Rear half of a folding toy car chassis. Datum: the hinge axis; u runs toward the axle, w square to it and upward, x across from the centre.

- Axle: turns in two eyelets, 3.5 mm outside and 3.5 mm long, at u 83, w 18.5, with their rims on x = ±28.5.
- Hinge brackets: at x = ±20, feet 9.2 mm wide with their tops at w 22; a 3 mm tapping screw rises through each at u 7, with 6 mm to bite.
- Stance plate: 4.5 mm thick at x = 0. A 3 mm steel pin joins it at u 5.6, w 33.5, entering from -x. Its shoulder stops at x = -5.5; a groove 2.4 mm in diameter and 1.2 mm wide lies at x = +8. In the flattest stance the plate's end dips below w 24.5 between u 15 and 31, down to w 16.6, and must pass freely.
- A child pulls the pin out by hand; it must not fall out.
- Nothing may pass u = 0.
- Loads: 72 N at the pin, 2.4 N m of bending near the hinge.
- The underside should catch on obstacle edges.
- 100,000 a year.

Two rails, a deck and many small features in one piece call for an injection moulding, in ABS for stiffness. The rails are 3 mm thick and 10 mm deep. Alone, the pair has a section modulus of about 100 mm³, so 2.4 N m gives 24 MPa, before the deck helps.

Two lugs stand 5 mm apart and take the 4.5 mm plate between them, so the pin is held on both sides. A rib under the deck leads the lugs' load out to the rails. Past the far lug a free leaf, 1.5 mm thick, has a nose that reaches 0.4 mm into the pin's path. The groove is 0.3 mm deep, so the nose stays lightly pressed in it.

Blind posts above the deck give the bracket screws their depth, and notches in the end bar keep the brackets' feet square. Four teeth under each rail, at 5.2 mm pitch, catch an edge.

The model, in CadQuery:

```python
"""Rear frame."""

import math
import cadquery as cq

DRAFT, ROUND_DRAFT = 0.6, 1
SHUT_OFF = 3  # draft of edges along which a mould's halves shut on each other
LEAD_IN = 0.3
AXLE_U, AXLE_W = 83, 18.5
EYELET_D = 3.5
EYELET_SEAT, EYELET_CRUSH, EYELET_RIB_D = 3.56, 0.035, 0.5  # three fine ribs grip the eyelet, so that a thumb seats it with about 25 N
SCREW_PILOT = 2.3
FRAME_L, FRAME_X = 95.5, 28.5
RAIL_T, RAIL_LOW, RAIL_EDGE = 3, 14.5, 0.6
DECK_W, DECK_T = 24.5, 2.5
NOSE_CUT = 3.5
AXLE_BULGE_R, AXLE_PAD_R, AXLE_PAD_T, PAD_RIB_W = 5.5, 4, 1.2, 3.6
TOP_BAR_T, TOP_BAR_LOW = 2, 19
CROSS_RIB_U = 12.4  # under the deck, takes the lugs' load out to the rails
NOSE_BAR_U, NOSE_BAR_T, NOSE_BAR_LOW = 92.3, 1.7, 19.5
POCKET_X, POCKET_END = (6, 15.5), 8.5
WINDOW_U = (14, 31.5)
MID_WINDOW_X, SIDE_WINDOW_X = 9, 16
FORK_WINDOW = [(13.5, 46), (5.8, 54.5)]  # tapers as the deck does
REAR_WINDOW = (21, 34.5, 43)  # half its width, then its two ends along u
BAY = [(21, 48.5), (13, 56)]  # open corner on each side, where the deck narrows
STAGE_END = 66.5
RAMP = [(STAGE_END, DECK_W), (75.5, 15.5), (84, 15.5), (NOSE_BAR_U, 22)]  # top of the X brace where it dips under the axle
RAMP_T = 2.4
RAMP_EDGE = [(13, STAGE_END), (22, 74.5), (26, 75.5), (26, 78.8), (20, 78.8), (20, NOSE_BAR_U + 0.5)]
RAMP_WINDOW = [(6.5, 70.5), (13, 78.5)]
NOSE_RIB_PITCH, RIB_T = 12, 1.4
POST_X, POST_U, POST_D, POST_TOP, POST_ROOF = 20, 7, 6, 30, 1.5
LUG_X, LUG_T, LUG_R, LUG_FOOT = 2.5, 3, 4, (1, 11)
LUG_ANGLE = 9.5
GUSSET_X, GUSSET_TOP = 15, 34.5
LUG_EDGE = 0.7
CATCH_X, CATCH_T, CATCH_TOP_W = 8, 1.5, 2.6  # the gusset at the rivet's tip stands free of its lug, as a leaf spring
NOSE_W, NOSE_H, NOSE_LAND, NOSE_REACH = 1.6, 2, 0.3, 0.4  # its nose, with flanks of 45 degrees, reaches so far into the shank
CLAW_U, CLAW_PITCH, CLAWS, CLAW_ROOT, CLAW_TIP, CLAW_LAND = 46.5, 5.2, 4, 12.3, 9, 1.2
HOLE_R = 34
RIVET_D = 3
RIVET_HOLE = RIVET_D + 0.15
FOOT_W = 9.2
FOOT_GAP = 0.1
RAIL_X = FRAME_X - RAIL_T
UNDER_DECK = DECK_W - DECK_T
LUG_U, LUG_W = HOLE_R * math.sin(math.radians(LUG_ANGLE)), HOLE_R * math.cos(math.radians(LUG_ANGLE))
NOSE_U = LUG_U - RIVET_D / 2 + NOSE_REACH


def both_sides(points):
    """A half outline at +x, closed by its mirror image."""
    return [*points, *[(-x, y) for x, y in reversed(points)]]


def oblong(x0, x1, y0, y1):
    return [(x0, y0), (x1, y0), (x1, y1), (x0, y1)]


def prism(points, z0, z1, radius=0):
    """A plan outline, drawn up from z0 to z1, with its corners rounded."""
    body = cq.Workplane("XY", origin=(0, 0, z0)).polyline(points).close().extrude(z1 - z0)
    return body.edges("|Z").fillet(radius) if radius else body


def drafted(x0, x1, y0, y1, z0, z1, radius=0):
    """A rectangular prism that narrows from z0 to z1."""
    face = cq.Sketch().rect(x1 - x0, y1 - y0)
    if radius:
        face = face.vertices().fillet(radius)
    plane = cq.Plane(((x0 + x1) / 2, (y0 + y1) / 2, z0), (1, 0, 0), (0, 0, 1 if z1 > z0 else -1))
    return cq.Workplane(plane).placeSketch(face).extrude(abs(z1 - z0), taper=DRAFT)


def cone(r0, r1, height, start, direction=(0, 0, 1)):
    return cq.Workplane(obj=cq.Solid.makeCone(r0, r1, height, cq.Vector(*start), cq.Vector(*direction)))


def across(points, x0, x1):
    """A side profile (u, w), drawn out from x0 to x1."""
    return cq.Workplane("YZ", origin=(x0, 0, 0)).polyline(points).close().extrude(x1 - x0)


def upright(points):
    """A profile (x, w), drawn out along u from the frame's end to the windows."""
    return cq.Workplane("XZ").polyline(points).close().extrude(-WINDOW_U[0])


def rivet_catch():
    """The gusset at +x as a leaf spring, whose nose presses into the rivet's groove."""
    inner, outer, face = CATCH_X - CATCH_TOP_W / 2, CATCH_X + CATCH_TOP_W / 2, TOP_BAR_T
    flank, under_nose = (NOSE_W - NOSE_LAND) / 2, GUSSET_TOP - NOSE_H
    foot = NOSE_W / 2 + (under_nose - DECK_W + 1) * math.tan(math.radians(SHUT_OFF))
    # draft for the core that rises under the nose
    pad = (
        upright(both_sides([(foot, DECK_W - 1), (NOSE_W / 2, under_nose)]))
        .translate((CATCH_X, 0, 0))
        .intersect(drafted(inner - 1, outer + 1, face - 1, face + 0.15, under_nose, DECK_W - 1))
    )
    nose = prism(
        both_sides([(NOSE_W / 2, face - 1), (NOSE_W / 2, NOSE_U - flank), (NOSE_LAND / 2, NOSE_U)]),
        under_nose,
        GUSSET_TOP,
    ).translate((CATCH_X, 0, 0))
    return (
        upright([(inner - 1, DECK_W - 1), (GUSSET_X, DECK_W - 1), (GUSSET_X, DECK_W), (outer, GUSSET_TOP), (inner - 1, GUSSET_TOP)])
        .intersect(drafted(inner, GUSSET_X + 1, face - CATCH_T, face, DECK_W - 1, GUSSET_TOP + 1))
        .union(nose)
        .union(pad)
    )


# rail
claw_start = CLAW_U - CLAW_PITCH / 2
claw_end = claw_start + CLAWS * CLAW_PITCH
side = [(-1, DECK_W), (-1, RAIL_LOW), (claw_start, RAIL_LOW)]
for k in range(CLAWS):  # teeth that catch an edge
    u = CLAW_U + k * CLAW_PITCH
    side += [(u - CLAW_PITCH / 2, CLAW_ROOT), (u - CLAW_LAND / 2, CLAW_TIP), (u + CLAW_LAND / 2, CLAW_TIP)]
side += [
    (claw_end, CLAW_ROOT),
    (claw_end, RAIL_LOW),
    (FRAME_L - NOSE_CUT, RAIL_LOW),
    (FRAME_L + 1, RAIL_LOW + NOSE_CUT + 1),
    (FRAME_L + 1, DECK_W),
]
axle_bulge = cq.Workplane("YZ", origin=(RAIL_X - 1, AXLE_U, AXLE_W)).circle(AXLE_BULGE_R).extrude(RAIL_T + 2)
rail = (
    drafted(RAIL_X, FRAME_X, 0, FRAME_L, DECK_W, CLAW_TIP - 1)
    .faces(">Z").edges(">X").fillet(RAIL_EDGE)
    .intersect(across(side, RAIL_X - 1, FRAME_X + 1).union(axle_bulge))
)

# lug
ear = across(
    [(LUG_FOOT[0], DECK_W - 1), (LUG_FOOT[1], DECK_W - 1), (LUG_U + LUG_R - 0.05, LUG_W + 0.6), (LUG_U - LUG_R + 0.05, LUG_W + 0.6)],
    LUG_X - 1,
    LUG_X + LUG_T + 1,
).union(cq.Workplane("YZ", origin=(LUG_X - 1, LUG_U, LUG_W)).circle(LUG_R).extrude(LUG_T + 2))
lug = (
    ear.intersect(drafted(LUG_X, LUG_X + LUG_T, 0, WINDOW_U[0], DECK_W - 1, LUG_W + LUG_R + 1))
    .faces(">X").edges().filter(lambda edge: edge.Center().z > DECK_W)
    .fillet(LUG_EDGE)
)

gusset = upright(
    [(LUG_X + 1, DECK_W - 1), (GUSSET_X, DECK_W - 1), (GUSSET_X, DECK_W), (LUG_X + LUG_T, GUSSET_TOP), (LUG_X + 1, GUSSET_TOP)]
).intersect(drafted(LUG_X + 1.5, GUSSET_X + 1, TOP_BAR_T - RIB_T, TOP_BAR_T, DECK_W - 1, GUSSET_TOP + 1))

post_h = POST_TOP - DECK_W + 1
post = (
    cone(POST_D / 2, POST_D / 2 - post_h * math.tan(math.radians(ROUND_DRAFT)), post_h, (POST_X, POST_U, DECK_W - 1))
    .faces(">Z").edges().fillet(POST_ROOF + 0.5)
)

# brace
ramp_under = [(u + shift, w - RAMP_T) for (u, w), shift in zip(RAMP[::-1], (0.5, 0.3, -0.6, -0.6))]
brace = (
    across([*RAMP, (NOSE_BAR_U + 0.5, RAMP[-1][1]), *ramp_under], -FRAME_X, FRAME_X)
    .intersect(prism(both_sides([(RAMP_EDGE[0][0], STAGE_END - 1), *RAMP_EDGE]), 0, DECK_W))
    .cut(prism(both_sides(RAMP_WINDOW), 0, DECK_W, 1))
)

# axle pad, with a rib that runs from the pad to the rail's foot
pad = (
    cq.Workplane("YZ", origin=(RAIL_X - AXLE_PAD_T, AXLE_U, AXLE_W))
    .circle(AXLE_PAD_R)
    .extrude(AXLE_PAD_T + 1)
    .faces("<X").edges().fillet(1)
    .union(
        drafted(
            RAIL_X - AXLE_PAD_T + 0.1, RAIL_X + 1.5,
            AXLE_U - PAD_RIB_W / 2, AXLE_U + PAD_RIB_W / 2,
            AXLE_W - AXLE_PAD_R / 2, AXLE_W - AXLE_BULGE_R + 0.5,
            1,
        )
    )
)

nose_bar = (
    drafted(-RAIL_X - 1, RAIL_X + 1, NOSE_BAR_U, NOSE_BAR_U + NOSE_BAR_T, DECK_W, NOSE_BAR_LOW)
    .faces(">Z").edges("|X").fillet(RAIL_EDGE)
)

# deck and its windows
bay = [(RAIL_X, BAY[0][1]), *BAY, (BAY[1][0], AXLE_U), (RAIL_X, AXLE_U)]
side_openings = (
    prism(bay, UNDER_DECK, DECK_W, 2.5)
    .union(prism(oblong(SIDE_WINDOW_X, RAIL_X, *WINDOW_U), UNDER_DECK, DECK_W, 1))
    .union(prism(oblong(*POCKET_X, TOP_BAR_T, POCKET_END), UNDER_DECK, DECK_W))
)
body = (
    prism(oblong(-RAIL_X - 1, RAIL_X + 1, 0, STAGE_END), UNDER_DECK, DECK_W)
    .cut(prism(oblong(-MID_WINDOW_X, MID_WINDOW_X, *WINDOW_U), UNDER_DECK, DECK_W, 1))
    .cut(prism(both_sides(FORK_WINDOW), UNDER_DECK, DECK_W, 0.5))
    .cut(prism(oblong(-REAR_WINDOW[0], *REAR_WINDOW), UNDER_DECK, DECK_W, 1))
    .cut(side_openings)
    .cut(side_openings.mirror("YZ"))
)

for piece in (rail, lug, post, pad):
    body = body.union(piece).union(piece.mirror("YZ"))
body = (
    body.union(brace)
    .union(gusset.mirror("YZ"))  # the pin comes in from -x
    .union(rivet_catch())
    .union(drafted(-RAIL_X - 1, RAIL_X + 1, 0, TOP_BAR_T, DECK_W, TOP_BAR_LOW))
    .union(drafted(-RAIL_X - 1, RAIL_X + 1, CROSS_RIB_U, CROSS_RIB_U + RIB_T, UNDER_DECK + 1, TOP_BAR_LOW))
    .union(nose_bar)
)
for x in (-NOSE_RIB_PITCH, 0, NOSE_RIB_PITCH):
    u, w = AXLE_U + 2.5, RAMP[2][1]
    nose_rib = [(u, w), (NOSE_BAR_U + 0.5, RAMP[3][1] - 0.5), (NOSE_BAR_U + 0.5, DECK_W - 1), (NOSE_BAR_U - 1.5, DECK_W - 1), (u, w + 2.5)]
    body = body.union(across(nose_rib, x - RIB_T / 2, x + RIB_T / 2))

# the room of the eyelets' seat, with its three crush ribs and a lead-in at each end
seat_plane = cq.Workplane("YZ", origin=(-FRAME_X, AXLE_U, AXLE_W))
crush_ribs = (
    seat_plane.polarArray(EYELET_D / 2 - EYELET_CRUSH + EYELET_RIB_D / 2, 90, 360, 3)
    .circle(EYELET_RIB_D / 2)
    .extrude(2 * FRAME_X)
)
mouth, depth = EYELET_SEAT / 2 + LEAD_IN, 1.5 * LEAD_IN
seat_lead_in = cone(mouth, mouth - depth, depth, (-FRAME_X, AXLE_U, AXLE_W), (1, 0, 0))
eyelet_seat = (
    seat_plane.circle(EYELET_SEAT / 2)
    .extrude(2 * FRAME_X)
    .cut(crush_ribs)
    .union(seat_lead_in)
    .union(seat_lead_in.mirror("YZ"))
)

# the room of the rivet, with a lead-in where it enters
mouth, depth = RIVET_HOLE / 2 + LEAD_IN, LEAD_IN + 0.05
bore = (
    cq.Workplane("YZ", origin=(-LUG_X - LUG_T, LUG_U, LUG_W))
    .circle(RIVET_HOLE / 2)
    .extrude(2 * (LUG_X + LUG_T))
    .union(cone(mouth, mouth - depth, depth, (-LUG_X - LUG_T, LUG_U, LUG_W), (1, 0, 0)))
)

# the room of a screw's cored hole: it narrows upwards, and has a lead-in where the screw enters
pilot_h = POST_TOP - POST_ROOF - UNDER_DECK
pilot_draft = pilot_h * math.tan(math.radians(ROUND_DRAFT))
pilot = cone(
    (SCREW_PILOT + pilot_draft) / 2, (SCREW_PILOT - pilot_draft) / 2, pilot_h, (POST_X, POST_U, UNDER_DECK)
).union(cone(SCREW_PILOT / 2 + LEAD_IN, SCREW_PILOT / 2 - LEAD_IN, 2 * LEAD_IN, (POST_X, POST_U, UNDER_DECK)))

# notches that clock the hinge brackets
notches = (
    cq.Workplane("XY", origin=(0, 0, TOP_BAR_LOW))
    .pushPoints([(-POST_X, 0), (POST_X, 0)])
    .rect(FOOT_W + 2 * FOOT_GAP, 2 * TOP_BAR_T + 1)
    .extrude(UNDER_DECK - TOP_BAR_LOW)
)

result = body.cut(eyelet_seat).cut(bore).cut(pilot).cut(pilot.mirror("YZ")).cut(notches)
```
